The moving block of a short powered slide. Datum: the slide's open face, x going in, y across from the middle.

- Rods: two, 8 mm, at x = 9, y = ±9, in bought bushes 8 × 10 × 10 mm.
- Ball screw at x = 28. Its nut has a 14 mm body 12 long, and a flange 4 thick, 27 mm across y but only 18 mm across x, held by four M3 screws on a 10.5 mm radius, 30° to either side of the y direction.
- Channel: 32 mm wide and 80 long. A motor's surface lies at x = 39.
- Travel 40 mm, with 1.5 mm buffers at both ends.
- Load is bolted on outside the open face by two M4 screws 22 mm apart, and must clear that face.
- A 4 × 2 mm magnet faces switches deep in the channel, at y = -12.
- Forces: 250 N along the screw, 4.5 N m of tilting.
- 200 a year.

Tilting sets the length. The channel leaves 80 - 40 - 3 = 37 mm, and I use 36. With a bush at each end of both bores, the centres are 26 mm apart. The screw also pushes 30 mm from the face that carries the load, so its 250 N adds 7.5 N m to the 4.5 N m. Then 12 N m gives 462 N, or 231 N a bush, about 2.9 MPa on 8 × 10 mm, still little for such a bush.

Bushes and nut must lie parallel or the screw binds, so all three seats are milled in one holding, within 0.02 mm. I use 6061, anodised with the seats masked.

The block is 31 mm wide, half a millimetre clear on each side. It runs from x = -2, so the load stands clear of the open face, to x = 38, 1 mm short of the motor. Round the screw it is only 26 mm long. The nut's flange and screw heads lie in that step and stay within the 36 mm, so they cost no travel. The magnet sits in the inner face.

CAD program (OpenSCAD, mm):

```openscad
// Slider.

$fn = 96;
eps = 0.01;

// Rotations that turn a cutter that goes down into one that goes along the axis
XP = [0, -90, 0];
XN = [0, 90, 0];
ZP = [180, 0, 0];
ZN = [0, 0, 0];

PITCH = [[2.5, 0.45], [3, 0.5], [4, 0.7], [5, 0.8], [6, 1], [8, 1.25], [10, 1.5], [12, 1.75]];
LEAD = 0.4;  // lead-in of seats and shafts
MAGNET = [4, 2];
SLIDE_X = 67;
SLIDE_Y = 23;
RODS = [[9, 9], [9, -9]];
LEADSCREW_X = 28;
SLIDER_X = [-2, 38];
SLIDER_Y = 15.5;
SLIDER_L = 36;
LUG_X = 16.5;
LUG_L = 26;
SLIDER_SCREWS = [7, 29];
SLIDER_MAGNET = [-12, 18];
BUSH = [10, 10];
BALL_NUT_SEAT = 14.03;
BALL_NUT_SCREWS = [for (a = [30, 150, 210, 330]) [LEADSCREW_X + 10.5 * sin(a), 10.5 * cos(a)]];

function around(half) = [-half, half];
function level(points, z) = [for (p = points) [p[0], p[1], z]];

module holes(points, way, d, depth) {
    for (p = points)
        translate(p) rotate(way) translate([0, 0, -depth])
            cylinder(d = d, h = depth + eps);
}

module chamfered(points, way, d, mouth) {
    depth = (mouth - d) / 2;
    for (p = points)
        translate(p) rotate(way) translate([0, 0, -depth - eps])
            cylinder(r1 = d / 2 - eps, r2 = mouth / 2 + eps, h = depth + 2 * eps);
}

// Reamed or bored holes with a lead-in.
module seats(points, way, d, depth) {
    holes(points, way, d, depth);
    chamfered(points, way, d, d + 2 * LEAD);
}

// Blind threads, with the tap drill's hole beyond them.
module tapped(points, way, m, depth) {
    pitch = lookup(m, PITCH);
    holes(points, way, m, depth);
    holes(points, way, m - pitch, depth + round(3 * pitch * 2) / 2);
}

// A rectangle that spans x and y, with corners of radius r.
module box(x, y, r = 0) {
    offset(r = r) offset(delta = -r)
        translate([x[0], y[0]]) square([x[1] - x[0], y[1] - y[0]]);
}

// The outline, extruded over span.
module prism(span) {
    translate([0, 0, span[0]]) linear_extrude(height = span[1] - span[0]) children();
}

module slider() {
    difference() {
        prism([0, SLIDER_L]) box(SLIDER_X, around(SLIDER_Y), 0.5);
        prism([LUG_L, SLIDER_L + eps]) box([LUG_X, SLIDE_X], around(SLIDE_Y));
        seats(level(RODS, SLIDER_L), ZN, BUSH[0], SLIDER_L + eps);
        chamfered(level(RODS, 0), ZP, BUSH[0], BUSH[0] + 2 * LEAD);
        seats([[LEADSCREW_X, 0, LUG_L]], ZN, BALL_NUT_SEAT, LUG_L + eps);
        tapped(level(BALL_NUT_SCREWS, LUG_L), ZN, 3, 7);
        tapped([for (z = SLIDER_SCREWS) [SLIDER_X[0], 0, z]], XP, 4, 9);
        holes([[SLIDER_X[1], SLIDER_MAGNET[0], SLIDER_MAGNET[1]]], XN, MAGNET[0] + 0.1, MAGNET[1]);
    }
}

slider();
```
